Design the terminal that both carries a small converter board and conducts up to 0.6 A between it and the main board below. Taking the main board's upper face as zero, that board is 1.6 mm thick and the converter board lies from 3.5 to 4.7 mm; both have 1.4 mm plated holes and can be reached only from their outer faces. Between them sits a loose insulating tray, with a 1.6 mm hole for the terminal and, below it, a recess 2.8 mm wide and 0.6 mm deep that opens towards the main board. The terminal must stop at the right depth in the main board and keep the tray on when the converter is handled alone. Four go into each product, 8,000 a year.

At 8,000 a year a headed pin wastes far less metal than one turned down from collar size. I use unleaded C260 brass wire, which upsets well, and tin it over nickel, which keeps the brass's zinc out of the solder.

The shank is 1.2 mm, leaving 0.2 mm of play in the holes for solder to flow. It runs from 2.6 mm below zero to 5.7 mm above, so 1 mm stands out of each board for the fillet.

A collar 2.4 mm wide and 0.6 mm high stands on the main board and fills the tray's recess in height, with 0.2 mm free all round. It uses about 2.2 mm of wire, just under two diameters, which two blows can upset. Its edges are rounded by 0.25 mm, as a headed collar's naturally are. Both ends have 0.3 mm chamfers to find their holes.

The part in OpenSCAD (millimetres):

```openscad
// Converter pin. Its collar stands on the main board; both ends are pointed.

$fn = 96;

TAIL = 1.0;
PANEL_T = 1.6;
LEAD = PANEL_T + TAIL;
CONVERTER = [45, 38, 1.2];
BASE_H = 3.5;
PIN_D = 1.2;
PIN_POINT = 0.3;
COLLAR_D = 2.4;
COLLAR_H = 0.6;
COLLAR_R = 0.25;
PIN_H = BASE_H + CONVERTER[2] + TAIL;

module collar_profile() {
    // The rounding on the axis side lies inside the pin.
    offset(r = COLLAR_R)
        offset(delta = -COLLAR_R)
            square([COLLAR_D / 2, COLLAR_H]);
}

module pin_profile() {
    polygon([
        [0, -LEAD],
        [PIN_D / 2 - PIN_POINT, -LEAD],
        [PIN_D / 2, -LEAD + PIN_POINT],
        [PIN_D / 2, PIN_H - PIN_POINT],
        [PIN_D / 2 - PIN_POINT, PIN_H],
        [0, PIN_H]
    ]);
}

module pin() {
    rotate_extrude()
        union() {
            collar_profile();
            pin_profile();
        }
}

pin();
```
